A small sealed door on a laboratory instrument hangs on two lift-off hinges. This is the fixed half; 1,000 a year.

Datum: the pin's axis, and the underside of this part.

- Pin: 6 mm across, 30 long, held fast here and standing upwards.
- The door's knuckle drops over the pin. It is 20 high, its underside at 12. It is rounded to 5.5 radius about the pin and runs forwards, with its outer face 5.5 from the pin.
- Body: a flat side 6.5 from the pin, with two M4 threads 16 and 31 behind the pin, at height 16, for screws 20 long that need 8 of thread.
- A moulded front closes the space 40 behind the pin.
- The door must open at least 85 degrees and be stopped here before 95.
- With the door latched, the knuckle pulls forwards with up to 220 N at mid-height.
- Wiped with water and isopropanol.

The arm has to seat a pin squarely and stop a door at a set angle, so it is milled from 6061 flat bar, reamed and powder coated.

It is 44.5 × 12 × 32 mm and ends 39 mm behind the pin. The 12 mm thickness leaves 8 mm of each screw in the body.

At the front only a lug 12 mm high remains, which carries the knuckle. Its hole is 5.98 mm, so the pin is a press fit.

The step above the lug is also the door stop. Its wall stands 5.7 mm behind the pin, 0.2 mm clear of the knuckle. Past 90 degrees the knuckle's flat side meets the wall's outer edge, 5.5 mm out: asin(0.2/5.5) = 2 degrees, so the door stops at 92.

The pull acts 16 mm above the lug's middle. At the pin hole 6 mm of width remains: 3,520 N·mm/144 mm³ plus direct pull is about 27.5 MPa, low for this alloy.

The part in CadQuery (millimetres):

```python
"""Hinge arm."""

import cadquery as cq

HINGE_T = 12
HINGE_R = 5.5
HINGE_PIN = 6
LUG_H = 12
KNUCKLE_H = 20
ARM_L = 39
PIN_SEAT = HINGE_PIN - 0.02
ARM_SCREWS = [(x, 16) for x in (-31, -16)]

# the step's wall stops the open door
step = cq.Workplane("XY", origin=(0, 0, LUG_H)).box(
    2 * HINGE_R + 0.4, 2 * HINGE_T, KNUCKLE_H, centered=(True, True, False)
)

result = (
    cq.Workplane("XY", origin=(-ARM_L, -HINGE_R, 0))
    .box(ARM_L + HINGE_R, HINGE_T, LUG_H + KNUCKLE_H, centered=False)
    .edges("|Z and >X")
    .fillet(HINGE_R)
    .cut(step)
    .faces("<Z")
    .workplane(origin=(0, 0, 0))
    .hole(PIN_SEAT)
    .faces("<Y")
    .workplane(origin=(0, 0, 0))
    .pushPoints(ARM_SCREWS)
    .hole(4.5)
)
```
